Please design the port side rail of the deck frame for a moored measuring catamaran. Datum: the deck's aft port corner, x forward, top face of the deck.

- End rails of 30 x 60 mm tube, standing upright, meet it at x = 0 and 2,030, cut at 45°.
- Cross members 40 wide and 30 high are welded to its inner face, flush with the top, at x = 300, 654, 870, 1,064, 1,290, 1,510 and 1,730.
- M8 bolts pass upright through it, 15 mm from the outer face. Cross-tube clamps: x = 455, 535, 1,420, 1,500. Housing feet: 378, 410, 1,547, 1,579. Cleats: 46, 118, 1,912, 1,984.
- A sleeve, 16 mm outside and 9 mm inside, is welded in round each bolt, from above at clamps and feet and from below at cleats.

Ashore, a person puts 620 N on it at x = 150, with the middle of each clamp as support. Spray and rain get everywhere. We need 25 a year.

The end rails set the section: 30 x 60 mm, so I use stock 6063-T6 tube with a 2 mm wall, which welds well to its neighbours. It is sawn at 45° at both ends, 2,030 mm over the outer side.

The rail rests midway between each pair of clamp bolts, at x = 495 and 1,460. The worst section is at the bolt just ahead of the aft rest, x = 535: 620 N x 345 mm x 925/965 = 205 N m. With the sleeve holes counted as empty, the section modulus is about 3,590 mm³, so the stress is 57 MPa. Welded 6063 yields at roughly 65 MPa, so a thinner wall isn't worth the saving.

Each sleeve enters through a 16.5 mm hole in one wall and stands on the other, which has only a 9 mm hole for the bolt. The bolt then squeezes the sleeve and not the tube. The large holes are on top for clamps and feet, and below for cleats. All are drilled in one jig. Three 8 mm holes in the underside drain the rail.

CAD program (CadQuery, mm):

```python
"""Port rail.

x runs forward from the deck's aft edge, as in the brief. y (to port) and z (up) start in the middle of the tube's section,
15 inside its outer face and 30 under the top face of the deck.
"""

import cadquery as cq

WALL, TUBE_R = 2, 2  # wall and corner of all rectangular tube
CLEAR = {3: 3.4, 4: 4.5, 5: 5.5, 6: 6.6, 8: 9, 12: 13}
DECK_L = 2030
RAIL_W, RAIL_H = 30, 60
DRAIN_D = 8
RAIL_DRAIN_X = (200, DECK_L / 2, DECK_L - 200)
CLEAT_X = 82
CLEAT_SPAN = 72
TUBE_X = (495, 1460)
CLAMP_SPAN = 80
SLEEVE_D = 16
SLEEVE_PLAY = 0.5
FOOT_HOLES = (76, 108)
FOOT_X = (302, 1655)
OUTER_BOLT_X, INNER_BOLT_X = ([x + way * s for x, way in zip(FOOT_X, (1, -1))] for s in FOOT_HOLES)

CLEAT_POST_X = [x + way * CLEAT_SPAN / 2 for x in (CLEAT_X, DECK_L - CLEAT_X) for way in (-1, 1)]
CLAMP_BOLT_X = [x + way * CLAMP_SPAN / 2 for x in TUBE_X for way in (-1, 1)]
TOP_SLEEVE_X = CLAMP_BOLT_X + OUTER_BOLT_X + INNER_BOLT_X


def drill(piece, xs, way, d):
    """Drills holes through the top (way 1) or bottom (way -1) wall of the tube."""
    return (
        piece.copyWorkplane(cq.Workplane("XY", origin=(0, 0, way * RAIL_H / 2)))
        .pushPoints([(x, 0) for x in xs])
        .circle(d / 2)
        .cutBlind(-way * (WALL + d / 2))
    )


# rectangular tube, overlong at both ends
stock_l = DECK_L + 2 * RAIL_H
middle = (DECK_L / 2, 0, 0)
tube = (
    cq.Workplane("XY", origin=middle)
    .box(stock_l, RAIL_W, RAIL_H)
    .edges("|X")
    .fillet(TUBE_R)
    .cut(cq.Workplane("XY", origin=middle).box(stock_l, RAIL_W - 2 * WALL, RAIL_H - 2 * WALL))
)

# 45 degree mitres, the long side to port
mitres = (
    cq.Workplane("XY")
    .polyline(
        [
            (-RAIL_W / 2, RAIL_W),
            (DECK_L + RAIL_W / 2, RAIL_W),
            (DECK_L - 3 * RAIL_W / 2, -RAIL_W),
            (3 * RAIL_W / 2, -RAIL_W),
        ]
    )
    .close()
    .extrude(RAIL_H, both=True)
)
piece = tube.intersect(mitres)

piece = drill(piece, TOP_SLEEVE_X, 1, SLEEVE_D + SLEEVE_PLAY)
piece = drill(piece, TOP_SLEEVE_X, -1, CLEAR[8])
piece = drill(piece, CLEAT_POST_X, -1, SLEEVE_D + SLEEVE_PLAY)
piece = drill(piece, CLEAT_POST_X, 1, CLEAR[8])
piece = drill(piece, RAIL_DRAIN_X, -1, DRAIN_D)

result = piece
```
